In a massage chair's carriage, a short shaft carries torque from a worm gearmotor to a pinion that swings the massage rollers toward the user; 2,000 are needed a year. Measured outward from the chair's middle, the pinion's 12 mm bore lies from 31.5 to 51.5 mm with its teeth at the inner end (9 mm wide, 15 mm pitch radius, meshing with a gear that lies from 31 to 37 mm) and a 4 mm cross hole at 46 mm, a plain bush of 12.04 mm bore lies from 53 to 62 mm, and the gearmotor's hollow shaft, bore 12.03 mm, lies from 84 to 153 mm with a 4 mm cross hole at 148.5 mm. A plate that swings past ends at 31 mm, and the torque reaches 11 N m, either way and slowly.

The swinging plate and the motor's end set the length: from 31.5 to 153 mm, so 121.5 mm. Every bore is nominally 12 mm, so the shaft is one plain diameter, turned from C45 and ground to 11.96 mm. That leaves 0.08 mm in the bush to run in and lets the shaft slide through the motor.

Two 4 mm cross holes, 14.5 and 117 mm from the inner end, take spring pins. These carry the torque and fix the shaft endways, so it needs no shoulders, keys or grooves.

The pinion overhangs the bush, so bending matters more than torque. The teeth push with 11,000 / 15 / cos 20° = 780 N, 12 mm from the first pin hole. On the drilled section that makes about 130 MPa, and the torque adds about 46 MPa of shear. C45 takes both with room to spare. Chamfers of 0.5 mm lead the ends into the bush and bores.

The part in CadQuery (millimetres):

```python
"""Depth shaft."""

import cadquery as cq

SHEET = 3
SHAFT_GROUND = 11.96
SPRING_PIN = 4
LEAD_IN = 0.5
GEARBOX_W = 56
SLEEVE_OUT = 13
SLEEVE_PIN = 8.5
CHASSIS_Y = 140
PINION_W = 9
PINION_L = 20
UNIT_Y = GEARBOX_W / 2

PINION_PIN = (PINION_W + PINION_L) / 2

start = UNIT_Y + SHEET + 0.5

# holes for spring pins, along y
pins = (
    cq.Workplane("XZ", origin=(0, SHAFT_GROUND, 0))
    .pushPoints([(0, start + PINION_PIN), (0, CHASSIS_Y + SLEEVE_PIN)])
    .circle(SPRING_PIN / 2)
    .extrude(2 * SHAFT_GROUND)
)

result = (
    cq.Workplane("XY", origin=(0, 0, start))
    .circle(SHAFT_GROUND / 2)
    .extrude(CHASSIS_Y + SLEEVE_OUT - start)
    .faces("<Z or >Z")
    .edges()
    .chamfer(LEAD_IN)
    .cut(pins)
)
```
